Frame of a rail-hung rope balancer, between two side plates 230 mm apart. Datum: the unit's lower front corner; x from mid-width, y back, z up.

- Plates: four M6 screws each, y 39/173, z 170/375; 5 mm dowels at (114, 378) and (176, 218).
- Turning inside: drum with rope, radius 56, at (96, 286); roller, radius 15, at (143, 333); shaft, radius 10, at (96, 205).
- Bracket on top, z 384: M8 at x ±39, y 50/114. It holds about 350 N of weight and a 645 N forward rope pull.
- Front, y 30: rope leaves at x 0, z 348; M5 at (±82, 354) and (−30, 356); 16 mm cable gland at (−48, 356).
- Rear, y 182: sealed case, M4 from above and below at x ±85, y 191; resistor, M4 at x 19/77, z 181.5/218.5; M12 sensors at x 56/100, z 286; a hand must reach the drum near x −20, z 286.
- Leads pass floor and rear wall.
- 500 a year.

Nearly everything asked for runs straight from plate to plate, so the body is an extrusion in 6063-T6, sawn to 230 mm. At 500 a year the die replaces a welded or bolted box.

The section is 152 × 223 mm with 4 mm walls, which pass round the drum and roller. Metal is added mainly where threads need it:

- 16 mm square corner bosses take the plates' M6 screws, 16 mm deep.
- Two 12 mm thick pads under the top take the bracket's M8 bolts.
- The front wall is 8 mm thick above z 338, for the M5 threads.
- Two 12 mm ribs at the back take the resistor's M4 threads.
- 12 mm lips at the rear take the case screws.

A 120 mm hatch lets a hand with a key in to the drum. Dowel holes are reamed in a jig, because they put both plates' bearings in line. The front also has shallow lines and three 16 mm holes for plugs.

The part in build123d (millimetres):

```python
"""Centre body."""

import math
from build123d import *

DOWN = (Align.CENTER, Align.CENTER, Align.MAX)
PITCH = {3: 0.5, 4: 0.7, 5: 0.8, 6: 1, 8: 1.25, 10: 1.5, 12: 1.75, 16: 1.5}


def polar(radius, angle, about=(0, 0)):
    return (about[0] + radius * math.cos(math.radians(angle)), about[1] + radius * math.sin(math.radians(angle)))


HALF = 115
HEIGHT = 384
FRONT, BACK, FLOOR, WALL = 30, 182, 161, 4
FRONT_LINES, LINE_W, LINE_DEEP, STRIP_Z, STRIP_PROUD = (323, 260, 252, 232, 220), 3, 0.8, (168, 200), 2
PORTS, PORT_BOSS = [(y, z) for y in (FRONT + 9, BACK - 9) for z in (FLOOR + 9, HEIGHT - 9)], 14
FRONT_RIB, TOP_PAD, LIP_L, LIP_T = (338, 8), (16, 12), 16, 12  # lower edge and thickness; width and thickness
BACK_RIBS, BACK_RIB = ((FLOOR, 187), (213, 224)), 12  # from and to, and thickness: they take the resistor's screws
HATCH_AT, HATCH_D = (-20, 286), 120  # takes a hand with its key, to change the rope
DOWELS, DOWEL, DOWEL_HOLE = [(114, 378), (176, 218)], (5, 16), 9  # they put the two plates' bearings in line
PLUG_Z = 187
PLUG_XS = (-64, 22, 58)
PLUG_HOLE = 16
FLOOR_HOLES, BACK_HOLES, GROMMET_HOLE = [(-12, 70), (70, 150)], [(-75, 200), (-35, 200)], 16
TIES = [(-30, 112), (12, 150)]
TIE_HOLE = 6
CASE_T = 2
CASE_TOP = HEIGHT - 2
CASE_SCREWS = [(x, BACK + 9) for x in (-85, 85)]
CASE_TAP = 7.5
FOAM_W = 5
FOAM_GAP = 2
SEAL_LOW = FLOOR + CASE_T + FOAM_GAP
AXIS_Y = 96
COUNTER_Z = 205
MODULE = 1.5
PINION_TEETH = 18
GEAR_TEETH = 90
DRUM_Z = COUNTER_Z + MODULE * (PINION_TEETH + GEAR_TEETH) / 2
DRUM_AT = (AXIS_Y, DRUM_Z)
DRUM_R = 54
LIMIT_XS = (56, 100)
RESISTOR_AT, RESISTOR_HOLES, RESISTOR_TAP = (48, 200), [(x, z) for x in (-29, 29) for z in (-18.5, 18.5)], 8
FOOT_BOLTS = [(39, 50), (39, 114)]
SHEAVE_AT = (-74, 325)
SHEAVE_R = 36
EAR_Z = 354
EAR_SCREW = 82
SHELF_SCREW = -30
COIL_ENTRY = (-48, 356)
EXIT_ANGLE = math.degrees(math.atan2(SHEAVE_AT[1] - DRUM_Z, SHEAVE_AT[0] - AXIS_Y) - math.acos((DRUM_R - SHEAVE_R) / math.dist(SHEAVE_AT, DRUM_AT)))
EXIT = polar(DRUM_R, EXIT_ANGLE, DRUM_AT)
ROPE_HOLE_Z = round(EXIT[1] + (EXIT[0] - FRONT - WALL) / math.tan(math.radians(EXIT_ANGLE)))


def rounded(points, plane=Plane.XY):
    """A polygon through (x, y) or (x, y, corner radius)."""
    area = sum(a[0] * b[1] - a[1] * b[0] for a, b in zip(points, points[1:] + points[:1]))
    with BuildSketch() as sketch:
        with BuildLine():
            Polyline([p[:2] for p in points][::1 if area > 0 else -1], close=True)
        make_face()
        for p in points:
            if len(p) > 2 and p[2] > 0:
                fillet(sketch.vertices().sort_by_distance((*p[:2], 0))[0], p[2])
    return plane * sketch.face()


def pilot(size, depth):
    """How deep a blind thread is drilled."""
    return depth + math.ceil(4 * PITCH[size]) / 2


def drill(places, diameter, depth):
    with Locations(*places):
        Cylinder(diameter / 2, depth, align=DOWN, mode=Mode.SUBTRACT)


def tap(places, size, depth):
    drill(places, size, depth)
    drill(places, round(size - PITCH[size], 1), pilot(size, depth))


def on(plane, points):
    return [Location(plane) * Pos(p) for p in points]


def facing(origin, way):
    """A place whose z axis points the given way."""
    return Location(Plane(origin, x_dir=(0, 0, 1) if way[0] else (1, 0, 0), z_dir=way))


def beside(centre, points):
    return [(centre[0] + p[0], centre[1] + p[1]) for p in points]


def centre_section():
    with BuildSketch() as room:
        add(rounded([(FRONT + WALL, FLOOR + WALL), (BACK - WALL, FLOOR + WALL), (BACK - WALL, HEIGHT - WALL), (FRONT + WALL, HEIGHT - WALL)]))
        with Locations(PORTS):
            Rectangle(PORT_BOSS, PORT_BOSS, mode=Mode.SUBTRACT)
        with Locations((FRONT, FRONT_RIB[0])):
            Rectangle(FRONT_RIB[1], HEIGHT - FRONT_RIB[0], align=Align.MIN, mode=Mode.SUBTRACT)
        with Locations([(y, HEIGHT) for _, y in FOOT_BOLTS]):
            Rectangle(*TOP_PAD, align=(Align.CENTER, Align.MAX), mode=Mode.SUBTRACT)
        for low, high in BACK_RIBS:
            with Locations((BACK, low)):
                Rectangle(BACK_RIB, high - low, align=(Align.MAX, Align.MIN), mode=Mode.SUBTRACT)
        fillet(room.vertices(), 1.5)
    with BuildSketch() as profile:
        with Locations((FRONT, FLOOR)):
            Rectangle(BACK - FRONT, HEIGHT - FLOOR, align=Align.MIN)
        with Locations((FRONT - STRIP_PROUD, STRIP_Z[0])):
            Rectangle(STRIP_PROUD, STRIP_Z[1] - STRIP_Z[0], align=Align.MIN)
        with Locations((BACK, FLOOR + CASE_T), (BACK, CASE_TOP - CASE_T - LIP_T)):
            Rectangle(LIP_L, LIP_T, align=Align.MIN)
        with Locations((BACK, SEAL_LOW), (BACK, CASE_TOP - CASE_T - LIP_T)):
            Rectangle(LIP_L + FOAM_W + 1, LIP_T - FOAM_GAP, align=Align.MIN)
        fillet(profile.vertices(), 0.6)
        with Locations([(FRONT + LINE_DEEP - LINE_W / 2, z) for z in FRONT_LINES]):
            Circle(LINE_W / 2, mode=Mode.SUBTRACT)
        add(room.sketch, mode=Mode.SUBTRACT)
    return Plane.YZ * profile.sketch


FRONT_TAPS = [(-EAR_SCREW, EAR_Z), (EAR_SCREW, EAR_Z), (SHELF_SCREW, COIL_ENTRY[1])]
PORT_TAP = 16
ROPE_HOLE = 10

front = lambda points, y=FRONT: on(Plane.XZ.offset(-y), points)
with BuildPart() as body:
    extrude(centre_section(), HALF, both=True)
    for side in (-1, 1):
        tap([facing((side * HALF, *p), (side, 0, 0)) for p in PORTS], 6, PORT_TAP)
        drill([facing((side * HALF, *p), (side, 0, 0)) for p in DOWELS], DOWEL[0], DOWEL_HOLE)
    drill(front([(x, PLUG_Z) for x in PLUG_XS], FRONT - STRIP_PROUD), PLUG_HOLE, WALL + STRIP_PROUD)
    drill(front([(0, ROPE_HOLE_Z)]), ROPE_HOLE, FRONT_RIB[1])
    drill(front([COIL_ENTRY]), 16, FRONT_RIB[1])
    drill(front(FRONT_TAPS), 5, FRONT_RIB[1])
    drill(front(BACK_HOLES, BACK - WALL), GROMMET_HOLE, WALL)
    drill(front([COIL_ENTRY], BACK - WALL), 16, WALL)
    drill([(side * x, y, HEIGHT) for x, y in FOOT_BOLTS for side in (-1, 1)], 8, TOP_PAD[1])
    drill([(*p, FLOOR + WALL) for p in FLOOR_HOLES], GROMMET_HOLE, WALL)
    drill([(*p, FLOOR + WALL) for p in TIES], TIE_HOLE, WALL)
    tap([facing((*p, z), (0, 0, way)) for p in CASE_SCREWS for z, way in ((CASE_TOP - CASE_T, 1), (FLOOR + CASE_T, -1))], 4, CASE_TAP)
    drill(front([HATCH_AT], BACK - WALL), HATCH_D, WALL)
    drill(front([(x, DRUM_Z) for x in LIMIT_XS], BACK - WALL), 12, WALL)
    tap([facing((x, BACK, z), (0, 1, 0)) for x, z in beside(RESISTOR_AT, RESISTOR_HOLES)], 4, RESISTOR_TAP)

result = body.part
```
